Glass held in a steel clamp needs something soft between. Each of the clamp's two pads gets one lining.

- The pad is 27 mm wide, and its two corners at the tip are rounded to 1.5 mm. From its tip, its face has a flat of 9 mm, then a V notch 28 mm long and 4 mm deep. The corners are bent to a 4 mm radius, and behind the notch the sheet turns away. A groove runs back through the middle of the rear flank. It is up to 11 mm wide between its walls and, as its edges are rounded to 3 mm, up to 17 mm at the face.
- Vessels are 12 to 30 mm across and touch both flanks of the V.
- Pressure on a pad is up to 82 N. The vessel, 0.3 kg, must not slip or be scratched.
- With the jaws swung 5 degrees inward of parallel, the two bare notches leave a circle of 13.4 mm; with both linings in, a 12 mm tube must still be gripped.
- Wiped with water and 70% ethanol, not sterilised.
- 60,000 a year.

Cork is soft enough to spare the glass, grips it well and comes as cheap, even sheet. A steel-rule die cuts the blank, which takes the pad's V as it is pressed in.

The thickness is 2 mm. Two linings bring the closed circle from 13.4 down to 9.4 mm, so the 12 mm tube is gripped with travel to spare.

The lining is as wide as the pad, 27 mm, which gives long contact lines along the vessel. It starts at the pad's tip, covers the front flat and the front flank, and runs 14 mm up the rear flank. There it ends just where the steel begins to bend away. At the tip its two corners are rounded to 1.5 mm like the pad's, as square ones would stand 0.6 mm past the steel.

The form follows the pad's 4 mm bend radii. The cork bridges the groove and is glued to the steel around it.

The model, in CadQuery:

```python
"""Liner, placed as in its jaw: the pad's tip is at x = -86 and its front flat at y = 4.5.

x runs from the tip toward the rear flank, y from the pad toward the vessel, z across the pad from its middle.
"""

import math

import cadquery as cq

JAW_BEND_R = 4
PAD_W, PAD_CORNER = 27, 1.5
TIP_X = -86
APEX_X = -63
LAND_Y, NOTCH_L, NOTCH_H = 4.5, 28, 4  # shut, the lined notches leave a circle of 9.4
LINER_T, LINER_FLANK = 2, 14  # it runs this far up the V's rear flank

slope = math.atan2(NOTCH_H, NOTCH_L / 2)
run, rise = math.cos(slope), math.sin(slope)

# The face against the pad
tip = (TIP_X, LAND_Y)
bend = (APEX_X - NOTCH_L / 2, LAND_Y)
apex = (APEX_X, LAND_Y - NOTCH_H)
end = (apex[0] + LINER_FLANK * run, apex[1] + LINER_FLANK * rise)

# The opposite face, one liner thickness away
tip_top = (TIP_X, LAND_Y + LINER_T)
bend_top = (bend[0] + LINER_T * math.tan(slope / 2), LAND_Y + LINER_T)
apex_top = (APEX_X, apex[1] + LINER_T / run)
end_top = (end[0] - LINER_T * rise, end[1] + LINER_T * run)

liner = (
    cq.Workplane("XY")
    .polyline([tip, bend, apex, end, end_top, apex_top, bend_top, tip_top])
    .close()
    .extrude(PAD_W / 2, both=True)
)

# Concentric bends keep the thickness even
for corner, radius in [
    (bend, JAW_BEND_R),
    (bend_top, JAW_BEND_R + LINER_T),
    (apex, JAW_BEND_R),
    (apex_top, JAW_BEND_R - LINER_T),
]:
    liner = (
        liner.edges("|Z")
        .edges(cq.selectors.NearestToPointSelector((*corner, 0)))
        .fillet(radius)
    )

# The two corners at the tip are rounded like the pad's
liner = liner.edges("|Y").fillet(PAD_CORNER)

result = liner
```
